In each corner of a pallet cart a small laser sensor looks outward and up at 45 degrees to find the next load, and this part holds it. Measure x inward from the end panel's inner face, and heights from the cart's belly. Two spacers with M5 screws stand on the side wall at x = 48, heights 75 and 135. The sensor's middle belongs at x = 19, height 113; it has two M3 threads 13 mm apart, square to its line of sight. Its lead leaves the back, bends no nearer than 27 mm behind the middle, and must turn in toward the wall together with its M8 plug, which needs a 12 mm grommet bore. A tyre begins at x = 63, other sensors end at height 58, and a deck comes down to 166. The parts weigh only grams; four per cart are 1200 a year.

Nothing here is heavy, so stiffness against knocks and a safe path for the lead decide the part. Flat galvanised sheet of 2 mm, laser cut and tumbled, needs no bend and no paint.

The plate is 53 x 88 mm with 8 mm corners. It stays 5 mm from the end panel, about 5 mm from the tyre's edge and 2 mm above the sensors below.

Two 5.5 mm holes meet the spacers. Two 3.4 mm holes lie on a 45-degree line through the sensor's middle, square to its line of sight, so the holes themselves set its angle and there is nothing to adjust.

The lead's hole lies on the line of sight itself, 27 mm behind the sensor's middle, where the lead can first turn. It is 16 mm, for a grommet with a 12 mm bore that passes the plug. From there the lead runs behind the plate, away from the turning tyre. The outline and holes suit all four corners, turned over where needed.

CAD program (build123d, mm):

```python
"""Corner plate. x counts from the cart's middle, so the end panel's inner face lies at x = -540; y is the height above the belly."""

import math
from build123d import *

CLEAR = {3: 3.4, 4: 4.5, 5: 5.5, 6: 6.6, 8: 9, 10: 11, 12: 13.5}
SHEET_T = 2  # galvanised sheet
CORNER_X = (-535, -482)
CORNER_Z = (60, 148)
CORNER_POSTS = ((-492, 135), (-492, 75))
LOOK_AT, LOOK_TILT, LOOK_PITCH = (-521, 113), 45, 13
LOOK_BEND = 27
CORNER_WAY = (LOOK_AT[0] + LOOK_BEND * math.sin(math.radians(LOOK_TILT)), LOOK_AT[1] - LOOK_BEND * math.cos(math.radians(LOOK_TILT)))
PLATE_WAY = (16, 12)


def mirrored(*values):
    return [s * v for v in values for s in (-1, 1)]


LOOK_SCREWS = [(LOOK_AT[0] + s * math.sin(math.radians(LOOK_TILT)), LOOK_AT[1] + s * math.cos(math.radians(LOOK_TILT))) for s in mirrored(LOOK_PITCH / 2)]

with BuildPart() as plate:
    with BuildSketch():
        with Locations((sum(CORNER_X) / 2, sum(CORNER_Z) / 2)):
            RectangleRounded(CORNER_X[1] - CORNER_X[0], CORNER_Z[1] - CORNER_Z[0], 8)
        for d, spots in ((CLEAR[5], CORNER_POSTS), (CLEAR[3], LOOK_SCREWS), (PLATE_WAY[0], [CORNER_WAY])):
            with Locations(*spots):
                Circle(d / 2, mode=Mode.SUBTRACT)
    extrude(amount=SHEET_T / 2, both=True)

result = plate.part
```
